A vacuum gripper has a cast box that is closed below by a flat metal plate. The joint between them must be airtight, and the plate comes off for cleaning.

- Outline of box and plate: 260 x 400, corners of radius 16.
- The box's wall is about 5.3 thick at its rim. The rim stands back from the plate, which leaves a gap of 1.
- The plate rests metal to metal on bosses inside the box. They begin 6 from the outer edge, set the gap and take the plate's screws.
- Inside there is a partial vacuum, which comes and goes with each carton.
- Indoors, carton dust, some damp. 200 a year.

Because the plate rests on the bosses, the gap is always 1, however hard the screws are tightened. I choose closed-cell foam 1.5 thick, which is then squeezed by a third. That is enough to follow the rim, and it doesn't push the plate off its bosses. Open-cell foam would let air through.

The piece is a closed frame with the box's own outline, 260 x 400 with corners of 16, cut by laser in one piece so that no joint can leak. It needs no die at this volume.

Its band is 5.8 wide. That covers the whole wall and stays 0.2 clear of the bosses, where foam would be pinched under the plate. It needs no holes, since the screws lie inside it.

CAD program (build123d, mm):

```python
"""Gasket."""

from build123d import *

BOX_W = 260
BOX_L = 400
BOX_R = 16
GASKET_T = 1.5
REBATE_W = 6
X = Vector(1, 0, 0)
Z = Vector(0, 0, 1)


def level(z, way=1):
    """A level plane that looks up or down."""
    return Plane((0, 0, z), X, Z * way)


def rim_band(plane, outward, inward):
    """A band along the box's edge."""
    with BuildSketch(plane) as band:
        RectangleRounded(BOX_W + 2 * outward, BOX_L + 2 * outward, BOX_R + outward)
        RectangleRounded(BOX_W - 2 * inward, BOX_L - 2 * inward, BOX_R - inward, mode=Mode.SUBTRACT)
    return band.sketch


with BuildPart() as gasket:
    extrude(rim_band(level(0), 0, REBATE_W - 0.2), GASKET_T, Z)

result = gasket.part
```
